Two battery bays lie one behind the other in a flying tracked robot. This part keeps the packs of one from running into those of the other.

Datum: the body's middle (x) and the ground (z), in mm.
- Floor: 1 mm thick, top face z 163, with slots for 36 mm tabs at x ±41.
- Side walls: inner faces x ±79, free for bonding.
- Corner blocks on both faces at the floor, bolted through with M3 at x ±73, z 178.
- Packs: tops at z 261. A 5 kg pair can push from either side at 5 g, through foam 114 × 84 mm centred at z 216.
- Battery leads follow both side walls, 10 mm off them, at z 317 and must stay reachable from above.
- Yearly need: two.

Packs end at z 261 and the battery leads pass at 317, so the wall stops at z 274. That holds the packs over their full height and leaves the space above open, with no window to thread leads through.

A pair at 5 g pushes with 245 N. Flanges bonded to the side walls take it, so the piece is 1 mm 5052-H32, laser-cut and bent, with a 1 mm inside radius.

A notch on each side, z 205 to 250, is cut back to x 59 with 5 mm corners. Above it, up to the top edge, the sheet turns into a flange 24 mm high and 12 deep. The battery leads pass over the top.

Two tabs, 1 mm high, locate the foot in the floor. Two 3.4 mm holes take the bolts of the corner blocks. The web has no other opening, so both foam pads bear on plain sheet.

The model, in FreeCAD:

```python
"""Rear bulkhead, drawn lying flat: y is the height above the ground, and the flanges rise along z."""

import math

import FreeCAD as App
import Part
from FreeCAD import Vector

M3_CLEAR = 3.4
WALL, BEND_R, FLANGE = 1, 1, 12  # the sheet, its inside bend radius, and the depth of the flanges that are bonded to the side walls
BODY_X = 80
INSIDE_X = BODY_X - WALL
WEB_X = INSIDE_X - WALL - BEND_R  # where a flange's bend begins
FLOOR_Z = 162  # underside
DECK_Z = FLOOR_Z + WALL
REAR_BULKHEAD_TOP = 274
WAY_X, WAY_Z = 59, (205, 250)  # the notches in the sides
BULKHEAD_FLANGE_Z = (WAY_Z[1], REAR_BULKHEAD_TOP)  # from the notches up to the top edge
BULKHEAD_TABS = [(-41, 36), (41, 36)]
BLOCK_W = 12
BLOCK_BOLT = 15
BLOCK_X = INSIDE_X - BLOCK_W / 2


def rounded(corners):
    """A polygon through (x, y, radius of that corner). Rounded corners are square, and the last corner is sharp."""
    points = [Vector(x, y, 0) for x, y, radius in corners]
    edges = []
    last = points[-1]
    for i, (x, y, radius) in enumerate(corners):
        corner = points[i]
        back = (points[i - 1] - corner).normalize()
        ahead = (points[(i + 1) % len(points)] - corner).normalize()
        start, end = corner + back * radius, corner + ahead * radius
        edges.append(Part.LineSegment(last, start).toShape())
        if radius:
            middle = corner + (back + ahead) * (radius * (1 - math.sqrt(0.5)))
            edges.append(Part.Arc(start, middle, end).toShape())
        last = end
    return Part.Face(Part.Wire(edges))


def mirrored(half):
    """An outline that is symmetric about x = 0, from the corners of its right half."""
    return rounded(half + [(-x, z, r) for x, z, r in half[::-1]])


def flanged(web, low, high):
    """A plate whose side edges are bent up between two heights, to lie against the side walls."""
    inner = INSIDE_X - WALL
    section = rounded([(WEB_X - 1, 0, 0), (INSIDE_X, 0, BEND_R + WALL), (INSIDE_X, FLANGE, 0), (inner, FLANGE, 0), (inner, WALL, BEND_R), (WEB_X - 1, WALL, 0)])
    section.Placement = App.Placement(Vector(0, high, 0), App.Rotation(Vector(1, 0, 0), 90))
    flange = section.extrude(Vector(0, low - high, 0))
    return web.multiFuse([flange, flange.mirror(Vector(0, 0, 0), Vector(1, 0, 0))]).removeSplitter()


WAYS = [(WEB_X, WAY_Z[0], 0), (WAY_X, WAY_Z[0], 5), (WAY_X, WAY_Z[1], 5), (WEB_X, WAY_Z[1], 0)]
FOOT_BOLTS = [(k * BLOCK_X, DECK_Z + BLOCK_BOLT) for k in (-1, 1)]


def rear_bulkhead():
    outline = mirrored([(WEB_X, DECK_Z, 0), *WAYS, (WEB_X, REAR_BULKHEAD_TOP, 0)])
    web = outline.extrude(Vector(0, 0, WALL))
    tabs = [Part.makeBox(length, 2 * WALL, WALL, Vector(x - length / 2, DECK_Z - WALL, 0)) for x, length in BULKHEAD_TABS]
    web = web.multiFuse(tabs).removeSplitter()
    for x, y in FOOT_BOLTS:
        web = web.cut(Part.makeCylinder(M3_CLEAR / 2, WALL + 2, Vector(x, y, -1)))
    return web


result = flanged(rear_bulkhead(), *BULKHEAD_FLANGE_Z)
Part.show(result)
```
